Please design the side wall of a hopper that catches cooled feed pellets and leads them to an outlet. Heights are from the floor, distances from the outlet's centre.

The two end walls are given. Their inner faces stand 780 mm out from height 830 down to 770, run in to 85 mm at height 105, then out to 105 mm at height 73. Your wall closes the space between them on one side, and its edges must meet theirs. Pellets fall up to 690 mm out on your side, and the frame's legs start at 821 mm. The cross members' end plates, bolted to the legs' inner faces from height 725 to 885, start at 811 mm and reach 9 mm past your wall's ends. The foot stands at height 73 on a flange whose opening reaches 345 mm out.

Pellets rest at about 30 degrees. If the outlet plugs, the hopper holds some 520 kg. Two per machine, 120 a year.

Everything must slide off, including in the valleys where two walls meet. The inner face starts as an upright rim 800 mm out and 60 mm high, which clears the legs by 18 mm and the cross members' end plates by just over 8 mm. From there it runs in 470 mm while it drops 665 mm, a slope of 55 degrees. The valley against the end wall is flatter, about 38 degrees, and still steeper than the pellets' 30.

At height 105 the wall is 330 mm out, inside the flange's 345 mm edge, and then it flares to 350 mm at the foot. Pellets leave the neck and fall past the flange without landing on its edge.

It is one piece of 2.66 mm mild steel sheet, laser cut with tapering edges and folded twice. The folds stiffen it across its width. The edges meet the end walls edge to edge for an airtight seam weld, and it is painted after welding.

The part in CadQuery (millimetres):

```python
"""Hopper side. y is the height from the floor, -x the distance from the outlet's centre, and z runs along the wall."""

from math import atan2, degrees, radians, tan
import cadquery as cq

SHEET = 2.66
BEND_R = 3.2
BEAM = 50.8
CROSS_Z = 805
CROSS_TOP = CROSS_Z + BEAM / 2
HOPPER_RIM, HOPPER_NECK, HOPPER_MOUTH = (780, 800, 770), (85, 330, 105), (105, 350, 73)
Z = cq.Vector(0, 0, 1)


def folded(path, spans, t=SHEET):
    """Sheet bent about lines along z. The metal lies left of the path; spans: from and to in z at each corner."""
    corners = [cq.Vector(*c) for c in path]
    ways = [(b - a).normalized() for a, b in zip(corners, corners[1:])]
    turns = [0] + [degrees(atan2(a.cross(b).z, a.dot(b))) for a, b in zip(ways, ways[1:])] + [0]
    radii = [BEND_R + t if turn > 0 else -BEND_R for turn in turns]
    setbacks = [r * tan(radians(turn / 2)) for r, turn in zip(radii, turns)]

    def span(i, j, distance):
        share = distance / (corners[j] - corners[i]).Length
        return [a + share * (b - a) for a, b in zip(spans[i], spans[j])]

    body = cq.Workplane()
    for i, way in enumerate(ways):
        left, start, end = Z.cross(way), corners[i] + way * setbacks[i], corners[i + 1] - way * setbacks[i + 1]
        first, last, length = span(i, i + 1, setbacks[i]), span(i + 1, i, setbacks[i + 1]), (end - start).Length
        flat = (
            cq.Workplane(cq.Plane(origin=start, xDir=way, normal=left * -1))
            .polyline([(0, first[0]), (length, last[0]), (length, last[1]), (0, first[1])])
            .close()
            .extrude(-t)
        )
        body = body.union(flat)
        if turns[i + 1]:
            lows, highs = zip(last, spans[i + 1], span(i + 1, i + 2, setbacks[i + 1]))
            low, high = max(lows), min(highs)
            r, turn = radii[i + 1], turns[i + 1]
            bend = (
                cq.Workplane(cq.Plane(origin=end, xDir=left, normal=way))
                .polyline([(0, low), (t, low), (t, high), (0, high)])
                .close()
                .revolve(abs(turn), (r, 0), (r, 1 if turn > 0 else -1))
            )
            body = body.union(bend)
    return body


def about(*halves):
    return [(-h, h) for h in halves]


own = 1
other = 0

levels = [HOPPER_MOUTH, HOPPER_NECK, HOPPER_RIM, (*HOPPER_RIM[:2], CROSS_TOP)]
path = [(-level[own], level[2]) for level in levels]

result = folded(path, about(*[level[other] for level in levels]))
```
